- A finger turns this to drive a small automaton: it is the main shaft, with an offset spindle for a loose grip.
- Measured from the post's middle on the main axis, X to the right, offset along +Y:
- Post: bore 5.3 mm, from X = -4 to 4. Limit end play to about 0.2 mm at the right face.
- Crank, on the left: keyed socket 4.2 mm wide and 3.7 mm high, floor 2 mm below the axis, from X = -4.2 to -11. A spring leaf beyond it rises to 1.6 mm below the axis, with its catching face at -12.35.
- Grip: axis 14 mm off, open end at X = 10.2. Bore 5.5 mm, widening to 6.7 mm behind a ledge 21.6 mm in, and closing in a cone from 24.6 mm. It must spin and stay on.
- Sleeve under the post: 6 mm to each side, 14 mm below the axis.
- Loads: 35 N mm of torque, and 61 N mm of bending at the post's left face.
- 200 a year.

The shaft passes through the post from the right, so everything left of the collar must fit a 5.3 mm bore. The journal is 5 mm across with a flat 2 mm below its axis. Tenon, journal, arm and spindle share that flat and print on it in PLA, with the layers along both shafts.

The tenon is solid, 4.0 by 3.5 mm, since it bends: 61 / (4.0 × 3.5² / 6) is 7.5 MPa, or about 8 with its corners rounded off. Its flats carry the torque, and five small pads crush to remove the play. The tapered nose leads it in, and a notch underneath takes the crank's leaf.

A 9 mm collar stops the shaft at the post. The arm is 2.5 mm thick and starts at X = 7.5, clear of the sleeve by 1.5 mm.

The spindle's end is slit for 14 mm into two prongs. Their barbs are 6.2 mm across, so each closes 0.35 mm to pass the grip's bore, then opens behind the ledge. The prongs bend within the layers.

The model, in build123d:

```python
"""Handle. Tenon, main journal, collar, arm and the grip's spindle."""

from build123d import *

SNUG = 0.1
PRESS = 0.04  # interference, on the crush pads only; the crank's leaf backs up the press fit
PAD_SIDE, PAD_HIGH, PAD_RAMP = 0.4, 0.3, 1.3  # every socket has play, and small pads that crush take it up
END_PLAY = 0.2
LEAD_IN = 0.4
EDGE = 0.3
POST_SIDE = 8
PAD_IN = 2  # from the ends of a fit to its pads
HANDLE_REACH = 14
JOURNAL_R, JOURNAL_FLAT = 2.5, 2
BOSS_R = 3.5
COLLAR_R, COLLAR_THICK = 4.5, 1.6
POST_FACE = POST_SIDE / 2 + END_PLAY
HUB_END = 11
HANDLE_HUB_R, ARM_END, ARM_THICK, ARM_TOP = 3.2, 10, 2.5, 2.5
KEY_SIDE, KEY_TOP = 0.4, 0.8  # flats that carry the torque
NOSE_LONG, NOSE_LIP, NOSE_TOP, NOSE_NOTCH = 2.5, 0.9, -0.3, 0.6  # the handle's solid tenon ends in a notched nose
BARB_LAND = 0.7
SLIT_SHARE, SLIT_FLARE, FLARE_LONG = 0.6, 0.2, 3  # the flare keeps the prongs' tips apart while they bend
SPINDLE_LONG, SPINDLE_BARB, SPINDLE_NOSE, SPINDLE_PRONG = 22, 0.6, 2.5, 14


def d_section(radius, flat):
    """A circle with a flat below."""
    with BuildSketch() as section:
        Circle(radius)
        split(bisect_by=Plane((0, -flat, 0), z_dir=(0, 1, 0)))
    return section.sketch


def u_section(radius, flat, bevel=0):
    """Half round above, square below."""
    with BuildSketch() as section:
        Circle(radius)
        split(bisect_by=Plane((0, 0, 0), z_dir=(0, 1, 0)))
        Rectangle(2 * radius, flat, align=(Align.CENTER, Align.MAX))
        if bevel:
            chamfer(section.vertices().group_by(Axis.Y)[0], bevel)
    return section.sketch


def key_section(radius, flat, play=0):
    """A socket with four flats; with play, its tenon, which lies on the socket's floor."""
    with BuildSketch() as section:
        with Locations((0, -play)):
            Circle(radius - play)
        with Locations((0, -flat)):
            Rectangle(2 * (radius - KEY_SIDE - play), flat + radius - KEY_TOP - 2 * play, align=(Align.CENTER, Align.MIN), mode=Mode.INTERSECT)
    return section.sketch


def extrude_x(section, start, end, y=0, z=0, mode=Mode.ADD):
    """Adds a length of that section, along X, to the part being built."""
    extrude(Plane.YZ.offset(start) * Pos(y, z) * section, end - start, dir=(1, 0, 0), mode=mode)


def slit_end(radius, x, length, y=0):
    """Cuts the end of a shaft, in the part being built, into two prongs."""
    half = SLIT_SHARE * radius / 2
    with BuildSketch() as gap:
        with Locations((x, y)):
            SlotOverall(2 * length, 2 * half)
            Polygon((-FLARE_LONG, -half), (0, -half - SLIT_FLARE), (FLARE_LONG, -half), (FLARE_LONG, half), (0, half + SLIT_FLARE), (-FLARE_LONG, half), align=None)
    extrude(gap.sketch, BOSS_R, both=True, mode=Mode.SUBTRACT)


def crush_pad(at, toward, into, wide=PAD_SIDE, mode=Mode.ADD):
    """Adds a pad to the part being built. Its ramp points toward the mate as that comes in, and its crest stands into the mate's face at that point."""
    half, root = PAD_SIDE / 2, PRESS - PAD_HIGH
    with BuildSketch(Plane(at, x_dir=toward, z_dir=Vector(toward).cross(Vector(into)))) as pad:
        Polygon((-half - PAD_HIGH, root), (half + PAD_RAMP, root), (half, PRESS), (-half, PRESS), align=None)
    extrude(pad.sketch, wide / 2, both=True, mode=mode)


def key_pads(radius, *stations):
    """Pads on a keyed tenon: a pair on its sides at each station, and one on top that presses it on the socket's floor."""
    for x in stations:
        for side in (-1, 1):
            crush_pad((x, side * (radius - KEY_SIDE), 0), (-1, 0, 0), (0, side, 0))
    crush_pad((sum(stations) / len(stations), 0, radius - KEY_TOP), (-1, 0, 0), (0, 0, 1))


shaft, barb_start = d_section(JOURNAL_R, JOURNAL_FLAT), ARM_END + SPINDLE_LONG
barb_r, spindle_end, nose_x = JOURNAL_R + SPINDLE_BARB, barb_start + SPINDLE_NOSE, -HUB_END - NOSE_LONG
with BuildPart() as handle:
    with BuildSketch(Plane((0, HANDLE_REACH, 0), x_dir=(1, 0, 0), z_dir=(0, 0, 1))):
        with BuildLine():
            Polyline((barb_start, 0), (barb_start, barb_r), (barb_start + BARB_LAND, barb_r), (spindle_end, JOURNAL_R - LEAD_IN), (spindle_end, 0), close=True)
        make_face()
    revolve(axis=Axis((0, HANDLE_REACH, 0), (1, 0, 0)))
    extrude_x(shaft, ARM_END, barb_start, HANDLE_REACH)
    split(bisect_by=Plane.XY.offset(-JOURNAL_FLAT))
    split(bisect_by=Plane.XY.offset(JOURNAL_FLAT), keep=Keep.BOTTOM)
    extrude_x(d_section(COLLAR_R, JOURNAL_FLAT), POST_FACE, POST_FACE + COLLAR_THICK)
    chamfer(handle.edges().filter_by(GeomType.CIRCLE).group_by(SortBy.RADIUS)[-1], EDGE)
    extrude_x(u_section(ARM_TOP, JOURNAL_FLAT), ARM_END - ARM_THICK, ARM_END, HANDLE_REACH)
    with Locations((ARM_END - ARM_THICK, 0, -JOURNAL_FLAT)):
        Box(ARM_THICK, HANDLE_REACH, JOURNAL_FLAT + ARM_TOP, align=Align.MIN)
    extrude_x(u_section(HANDLE_HUB_R, JOURNAL_FLAT), POST_FACE, ARM_END)
    extrude_x(shaft, -POST_FACE, POST_FACE)
    slit_end(JOURNAL_R, spindle_end, SPINDLE_PRONG, HANDLE_REACH)
    # The tenon's nose tapers, to lead it in, and is notched below for the crank's leaf.
    extrude_x(key_section(JOURNAL_R, JOURNAL_FLAT, play=SNUG), nose_x, -POST_FACE)
    key_pads(JOURNAL_R, PAD_IN - HUB_END, -POST_FACE - PAD_IN)
    with BuildSketch():
        Polygon((nose_x, 0), (nose_x, -JOURNAL_R), (-HUB_END, -JOURNAL_R), (-HUB_END, KEY_SIDE - JOURNAL_R - SNUG), align=None)
        Polygon((nose_x, JOURNAL_R), (nose_x, JOURNAL_R - KEY_SIDE - LEAD_IN), (nose_x + NOSE_LONG, JOURNAL_R), align=None)
    extrude(amount=JOURNAL_R, both=True, mode=Mode.SUBTRACT)
    with BuildSketch(Plane.XZ):
        Polygon((nose_x, NOSE_TOP), (-HUB_END, JOURNAL_R - KEY_TOP), (nose_x, JOURNAL_R), align=None)
        with Locations((nose_x + NOSE_LIP, -JOURNAL_FLAT)):
            Rectangle(NOSE_LONG - NOSE_LIP, NOSE_NOTCH, align=Align.MIN)
    extrude(amount=JOURNAL_R, both=True, mode=Mode.SUBTRACT)

result = handle.part
```
